This part carries a front motor of a cargo quadcopter. Datum: aircraft centre, x aft, y right.

- Motor axis at (−156, 172). Four M3 screws on a 19 mm circle, at 45° to a line running inward at 60° to x. A 5.7 mm screw head on the axis must stay free.
- M3 standoffs to the deck above at (−108.2, 73.2), (−94.3, 81.2), (−110.3, 27) and (−70.5, 25).
- M3 clamp bolts at (−105, 16) and (−89, 16).
- A flat plate supports it from below where y is under 33.
- Keep 5 mm either side of the centre line free for a screwdriver. A circuit board begins at x = −63 where y is under 27.
- Wiring lies on top near the body; close that space from below.
- Load: 29 N upward and 0.42 N m about the motor axis.
- Outdoor use; low mass matters.
- One for each side of the aircraft, mirrored in position: 40,000 a year.

Bending by 29 N at the motor governs, and stiffness matters more than strength. I mill the arm from 6 mm 7075-T6 sheet and anodise it.

The shank is 17 mm wide. At 90 mm from the motor its stress is 29 × 90 / (17 × 6² / 6) = 26 MPa. Around the motor, four lobes of 5.3 mm radius leave 3.7 mm of metal outside each screw hole, and an 8 mm opening clears the central screw head.

The shoulder widens to take the standoffs. There I pocket 2.5 mm deep from both faces. This leaves two full-depth rails at least 8 mm wide and a 1 mm web, which closes the wiring space from below.

All features are symmetrical about the middle plane, so the same piece turned over fits the other side. The root stops 7 mm from the centre line and 1.5 mm short of the circuit board.

The model, in FreeCAD:

```python
"""Front arm."""

import math
import FreeCAD as App
import Part
from FreeCAD import Vector

MOTOR_X, MOTOR_Y, ARM_ANGLE = 156, 172, 60
FRONT = -1
ARM_T = 6
M3_HOLE = 3.2
SKIN = 1
POCKET_R = 2.2


def along(end, s, w, r=0):
    """A point of the right arm at that end: s inward from the motor, w across toward the waist, r its corner radius."""
    c, n = math.cos(math.radians(ARM_ANGLE)), math.sin(math.radians(ARM_ANGLE))
    return end * (MOTOR_X - s * c - w * n), MOTOR_Y - s * n + w * c, r


def beside(end, w, y, r=0):
    """The point at y of the line that runs w beside that arm's middle."""
    c, n = math.cos(math.radians(ARM_ANGLE)), math.sin(math.radians(ARM_ANGLE))
    return along(end, (MOTOR_Y + w * c - y) / n, w, r)


ARM_HALF, ARM_FLARE, LOBE_R, LOBE_NOTCH = 8.5, 28, 5.3, 6
MOTOR_PCD, MOTOR_OPENING = 19, 8  # four M3 on the standard 19 mm circle
FRONT_HALF = 12.5
FRONT_EDGE = -111
NOSE_ROOT = (FRONT_EDGE, 34)
CHEEK_SEAM = (-115.4, 27.4)
ROOT_GAP = 7
FRONT_TIP_POSTS = [along(FRONT, 109.5, w)[:2] for w in (-8, 8)]
FRONT_ROOT_POSTS = [(-110.3, 27), (-70.5, 25)]
CLAMP_BOLTS = [(-105, 16), (-89, 16)]


def corners(points):
    """For each corner (x, y, radius) of an outline: its point, its radius, the ways in and out, and the angle that it turns."""
    at = [Vector(p[0], p[1], 0) for p in points]
    for k, p in enumerate(points):
        come, go = (at[k] - at[k - 1]).normalize(), (at[(k + 1) % len(at)] - at[k]).normalize()
        yield at[k], p[2] if len(p) > 2 else 0, come, go, math.atan2(come.cross(go).z, come.dot(go))


def outline(points):
    """The face inside corners (x, y) or (x, y, radius)."""
    bends = []
    for at, r, come, go, turn in corners(points):
        leg = r * math.tan(abs(turn) / 2)
        crown = at + (go - come).normalize() * (r / math.cos(turn / 2) - r) if r else None
        bends.append((at - come * leg, crown, at + go * leg))
    edges = []
    for (a, crown, b), (c, _, _) in zip(bends, bends[1:] + bends[:1]):
        if crown is not None:
            edges.append(Part.Arc(a, crown, b).toShape())
        edges.append(Part.LineSegment(b, c).toShape())
    return Part.Face(Part.Wire(edges))


def prism(points, z0, z1):
    return outline(points).translated(Vector(0, 0, z0)).extrude(Vector(0, 0, z1 - z0))


def arm_plane(end, s=0):
    """X runs inward along the right arm, from s."""
    origin = Vector(*along(end, s, 0)[:2], 0)
    x_dir = Vector(*along(end, s + 1, 0)[:2], 0) - origin
    return App.Placement(origin, App.Rotation(Vector(1, 0, 0), x_dir))


FRONT_BEND, FRONT_KNEE = (FRONT_EDGE, 70, 15), along(FRONT, 108.5, FRONT_HALF, 10)


def rounded(points, r=POCKET_R):
    return [(p[0], p[1], r) for p in points]


def lobed(lobe_r, notch_r):
    """Four lobes round the motor screws, blended by hollow arcs between them."""
    a = MOTOR_PCD / 2 * math.sqrt(0.5)
    notch_at = a + math.sqrt((lobe_r + notch_r) ** 2 - a ** 2)

    def polar(r, angle):
        return Vector(r * math.cos(math.radians(angle)), r * math.sin(math.radians(angle)), 0)

    def touch(lobe_angle, notch_angle):
        lobe, notch = polar(MOTOR_PCD / 2, lobe_angle), polar(notch_at, notch_angle)
        return lobe + (notch - lobe) * (lobe_r / (lobe_r + notch_r))

    edges = []
    for angle in (45, 135, 225, 315):
        start, end = touch(angle, angle - 45), touch(angle, angle + 45)
        edges.append(Part.Arc(start, polar(MOTOR_PCD / 2 + lobe_r, angle), end).toShape())
        edges.append(Part.Arc(end, polar(notch_at - notch_r, angle + 45), touch(angle + 90, angle + 45)).toShape())
    return Part.Face(Part.Wire(edges))


def arm(end, root, holes, windows, web=0):
    """An arm about its middle plane: the same piece, turned over, serves the left side. With a web, its windows are pockets from both faces."""
    a = MOTOR_PCD / 2 * math.sqrt(0.5)
    lean = math.atan2(a + LOBE_R - ARM_HALF, ARM_FLARE - a)
    s, w = a + LOBE_R * math.sin(lean), a + LOBE_R * math.cos(lean)
    shank = [along(end, ARM_FLARE, ARM_HALF, 40), along(end, s, w), along(end, a, a), along(end, a, -a), along(end, s, -w), along(end, ARM_FLARE, -ARM_HALF, 40)]
    pad = lobed(LOBE_R, LOBE_NOTCH).transformed(arm_plane(end).toMatrix())
    pad = pad.translated(Vector(0, 0, -ARM_T / 2)).extrude(Vector(0, 0, ARM_T))
    part = prism([*shank, *root], -ARM_T / 2, ARM_T / 2).fuse(pad).removeSplitter()

    def bore(x, y, r):
        return Part.makeCylinder(r, ARM_T, Vector(x, y, -ARM_T / 2))

    screws = [along(end, i * a, j * a)[:2] for i in (1, -1) for j in (1, -1)]
    cuts = [bore(*along(end, 0, 0)[:2], MOTOR_OPENING / 2)]
    cuts += [bore(x, y, M3_HOLE / 2) for x, y in [*screws, *holes]]
    for window in windows:
        cuts.append(prism(rounded(window, 3), web / 2, ARM_T / 2))
        cuts.append(prism(rounded(window, 3), -ARM_T / 2, -web / 2))
    return part.cut(cuts)


FRONT_OUTER = [along(FRONT, 92, -ARM_HALF, 30), FRONT_BEND, (*NOSE_ROOT, 4), CHEEK_SEAM]
FRONT_INNER = [FRONT_KNEE, along(FRONT, 90, ARM_HALF, 30)]

root = [(-113.8, 25, 3), (-110, ROOT_GAP, 3), (-84, ROOT_GAP, 4), (-64.5, 21, 4), (-64.5, 27, 3), beside(FRONT, FRONT_HALF, 32, 2)]
window = [(-103, 21.5), (-77, 21.5), beside(FRONT, 4.5, 36), along(FRONT, 116, 4.5), (-103, 68.5)]  # it leaves two rails of 8 mm; its web is the shoulder's floor

result = arm(FRONT, [*FRONT_OUTER, *root, *FRONT_INNER], [*FRONT_TIP_POSTS, *FRONT_ROOT_POSTS, *CLAMP_BOLTS], [window], SKIN)
Part.show(result)
```
